The work table of a benchtop dispensing robot, on which users bolt their fixtures.

- It rests on two narrow lands of a carriage, each 8.5 mm wide and 90 mm long, 67.5 mm either side of the centre line. Each land has M4 threads 25 mm before and behind its middle, and a 4 mm dowel in the middle that stands 4 mm proud.
- Fixtures use M4 screws on a 20 mm grid, and lie flat on the top.
- Between the lands a fixed cover, 120 mm wide, runs the whole length of the deck, 3.5 mm below the table.
- Load: 10 kg, fixture included. The table should not sag by more than a few hundredths of a millimetre between its lands.
- The carriage travels 300 mm. At the ends its middle is 99 mm from the front and 101 mm from the rear of the deck, and the table should stay over the deck.
- The table is moved quickly, so spare weight costs acceleration.
- Glue drips are wiped off with solvent. 300 a year.

A square of 150 mm covers both lands and stays inside the deck at both ends, with 24 mm to spare at the front. It has room for a grid of 8 × 8 holes.

The plate is 8 mm thick. Over the 135 mm between the lands, 98 N in the middle bends it by about 0.01 mm, the holes ignored, and it weighs only 0.5 kg. The M4 threads run through the full 8 mm, but drips can be pushed right out of only the eight that lie clear of the cover and the lands. Four end on the lands. Under the other 48 the cover leaves 3.5 mm, so a longer plug comes out only with the table off its carriage.

Nothing in the plate stops a fixture screw that is too long. One that stands out below by more than 3.5 mm scores the cover or stalls the axis, and over a land one that stands out at all lifts the table. Screws may reach 8 mm into the table at most, so "M4 MAX 8 mm DEEP" is engraved on its front edge. The letters are cut 0.3 mm deep before the plate is anodised, so solvent doesn't wipe them off.

The carriage screws go in from the top, in counterbores 4.4 mm deep that keep their heads under the fixtures. Four grid holes would break into those counterbores and are left out, which leaves 60. The dowel holes are reamed blind from below, so no glue runs onto the dowels from above.

It is milled from 6061 plate, with its upper edges broken, and anodised so that it wipes clean.

CAD program (build123d, mm):

```python
"""Table."""

import math
from typing import NamedTuple
from build123d import *

CHEEK_U = 67.5
CHEEK_S = (-25, 25)
TABLE, TABLE_T, GRID = 150, 8, 20


def facing(origin, z_dir, x_dir=None):
    return Location(Plane(origin=origin, x_dir=x_dir, z_dir=z_dir))


UP = (0, 0, 1)
DOWN = (0, 0, -1)
THREADS = {3: 0.5, 4: 0.7, 5: 0.8, 6: 1, 8: 1.25}
CLEARANCE = {3: 3.4, 4: 4.5, 5: 5.5, 6: 6.6}
COUNTERBORE = {3: 6, 4: 8, 5: 9.5}
DOWELS = {3: (10, 4.5), 4: (10, 4), 6: (24, 14)}  # ISO 2338: length, and how far they stand proud
SLIP = 0.03
REAM_SHORT = 0.6
POINT = 0.3  # length of a drill's point, in diameters


class Holes(NamedTuple):
    """Like holes, drilled along way from the mouths at."""
    d: float
    depth: float
    way: tuple
    at: list
    tap: float = 0
    pitch: float = 0
    thread: float = 0
    bore: tuple = ()  # counterbore: diameter, depth
    sink: float = 0  # countersink diameter
    ream: float = 0


def tapped(m, thread, way, at, through=False, pitch=0, spare=3, **more):
    pitch = pitch or THREADS[m]
    thread, spare = (thread + 2 * pitch, 1.6) if through else (thread, spare)
    return Holes(round(m - pitch + 0.01, 1), round(thread + spare * pitch + 0.05, 1), way, at, m, pitch, round(thread, 2), **more)


def clear(m, wall, way, at, sunk=0, sink=0):
    return Holes(CLEARANCE[m], wall + 0.5, way, at, bore=(COUNTERBORE[m], sunk) if sunk else (), sink=sink)


def reamed(d, fit, depth, way, at):
    return Holes(d - 0.2, round(depth + 0.5 + REAM_SHORT, 2), way, at, sink=d + 0.8, ream=d + fit)


def slipped(d, way, at, wall=0):
    """Holes that go over dowels."""
    return reamed(d, SLIP, wall or DOWELS[d][1], way, at)


def outline(corners, mode=Mode.ADD):
    """Adds a closed outline to the open sketch; a corner is (x, y) or (x, y, radius)."""
    face = Face(Wire.make_polygon([c[:2] for c in corners]))
    for x, y, radius in (c for c in corners if len(c) == 3):
        face = face.fillet_2d(radius, [face.vertices().sort_by_distance((x, y, 0))[0]])
    add(face, mode=mode)


def flipped(corners):
    return [(-c[0], *c[1:]) for c in reversed(corners)]


def both_sides(half):
    return half + flipped(half)


def turned(corners):
    """A solid of revolution about z from corners (radius, z)."""
    with BuildPart(mode=Mode.PRIVATE) as part:
        with BuildSketch(Plane.XZ):
            outline(corners)
        revolve(axis=Axis.Z)
    return part.part


def drill(holes):
    """Cuts the holes from the open part."""
    for h in holes:
        r = (h.tap or h.ream or h.d) / 2
        mouth = h.bore[0] / 2 if h.bore else r
        side = [(h.sink / 2, 0), (mouth, mouth - h.sink / 2)] if h.sink else [(mouth, 0)]
        if h.bore:
            side += [(mouth, -h.bore[1]), (r, -h.bore[1])]
        if h.tap or h.ream:
            side += [(x, -(h.thread or h.depth - REAM_SHORT)) for x in (r, h.d / 2)]
        cutter = turned([(0, 0), *side, (h.d / 2, -h.depth), (0, -h.depth - POINT * h.d)])
        with Locations(*[facing(at, -Vector(h.way)) for at in h.at]):
            add(cutter, mode=Mode.SUBTRACT)


TABLE_OUTLINE = both_sides([(TABLE / 2 - 5, -TABLE / 2), (TABLE / 2, 5 - TABLE / 2), (TABLE / 2, TABLE / 2 - 5), (TABLE / 2 - 5, TABLE / 2)])
TABLE_SCREWS = [(i * CHEEK_U, s, TABLE_T) for s in CHEEK_S for i in (-1, 1)]
TABLE_GRID = [((i - 3.5) * GRID, (j - 3.5) * GRID, TABLE_T) for j in range(8) for i in range(8)]
TABLE_HOLES = {
    "carriage": clear(4, TABLE_T, DOWN, TABLE_SCREWS, sunk=4.4),
    "pins": slipped(4, UP, [(i * CHEEK_U, 0, 0) for i in (-1, 1)]),
    # four grid holes that would break into the counterbores are left out
    "grid": tapped(4, TABLE_T, DOWN, [at for at in TABLE_GRID if min(math.dist(at, s) for s in TABLE_SCREWS) > 7], through=True)}
EDGE = 0.3  # broken edges of the plates
MARK, MARK_SIZE, MARK_DEPTH = f"M4 MAX {TABLE_T} mm DEEP", 5, 0.3  # longer fixture screws would strike the cover or lift the table
corners = TABLE_OUTLINE
t = TABLE_T
holes = TABLE_HOLES

with BuildPart() as part:
    with BuildSketch():
        outline(corners)
    extrude(amount=t)
    chamfer(part.edges().group_by(Axis.Z)[-1], EDGE)
    drill(holes.values())
    with BuildSketch(Plane.XZ.offset(TABLE / 2)), Locations((0, t / 2)):  # engraved on the front edge
        Text(MARK, MARK_SIZE)
    extrude(amount=-MARK_DEPTH, mode=Mode.SUBTRACT)

result = part.part
```
